An 18 V pack slides onto a wrench's foot and connects through three flat terminals. Design the terminal.

Measure from the front face of the plastic block that carries it, with the pack side ahead.
- The block is 3.5 mm thick. It is moulded in glass-filled nylon and must hold the terminal against every push and pull of the pack.
- In the pack, a spring fork made for metal 1 mm thick pinches it on a line 6.1 mm ahead. The fork's arms are 6.5 mm high, and its closed end lies 19 mm ahead.
- The terminal passes a slot 1.8 mm wide in the pack's lid.
- A lead is joined to it 4.3 mm behind the block's rear face. On one of the three terminals a second, thin lead joins at the same spot. There is 8 mm of room there.
- It carries 22 A at most, and must not corrode in damp air or wear through with daily pack changes.
- Three per tool, so 300,000 a year.

At this number the terminal should be one stroke of a press: a flat blank of 1 mm brass C260, 24 × 6.5 mm, with no bends. Brass conducts well and is stiff enough to slide into a fork. Tumbling takes off the burrs, which would scrape the contacts, and tin keeps the surface from corroding. But tin is soft: a coat of a few microns stands the fork's rubbing for some tens of pack changes, and daily ones make 365 a year. With tin alone the terminal would therefore miss the need on wear. So 5 µm of bright nickel lies under the tin, and still covers the brass where the fork has rubbed the tin away. This nickel is some 40 times as hard as tin, and a coat lasts roughly in proportion to its hardness: if tin stands 10 changes a micron, the nickel stands about 10 × 40 × 5 = 2000, or five years of daily ones. It is brittle, but a flat blank is never bent. The two coats add about 0.02 mm to the blade's thickness, which the fork's spring takes up. The model below gives the bare brass.

The blade reaches 13.2 mm ahead of the block. That is 7 mm past the pinch line, so small errors in the pack's position don't matter, and it still ends 6 mm short of the fork's closed end. The corners are rounded to 1.5 mm.

Two 2 mm holes do the rest. One lies in the middle of the block's thickness: the nylon flows through it and locks the blade against push and pull. The other takes the lead; where there is a thin second one, it is soldered to the brass beside it. At a hole 4.5 mm² of brass remain, so 22 A makes about 5 A/mm², a modest load for so short a piece.

The part in CadQuery (millimetres):

```python
"""Blade, lying flat: x runs ahead to the pack, y is its height in the tool, z its thickness.

x = 0 is the middle of the block's thickness, 1.75 behind the block's front face.
BLOCK, BLADE_X and BLADE_Z are places in the whole tool.
The sizes are those of the bare brass; 5 microns of bright nickel, then tin, are plated on after punching.
"""

import cadquery as cq

BLOCK = (-32.7, -29.2)
BLADE_Z = (64, 70.5)
BLADE_X = (-40, -16)
BLADE_T = 1

BLOCK_X = sum(BLOCK) / 2
BLADE = (BLADE_X[0] - BLOCK_X, BLADE_X[1] - BLOCK_X)
BLADE_HOLES = (BLADE[0] + 3, 0)  # for the lead, and for the plastic to key in

result = (
    cq.Workplane("XY")
    .center(sum(BLADE) / 2, 0)
    .rect(BLADE_X[1] - BLADE_X[0], BLADE_Z[1] - BLADE_Z[0])
    .extrude(BLADE_T)
    .edges("|Z")
    .fillet(1.5)
    .copyWorkplane(cq.Workplane("XY"))
    .pushPoints([(x, 0) for x in BLADE_HOLES])
    .circle(2 / 2)
    .cutThruAll()
)
```
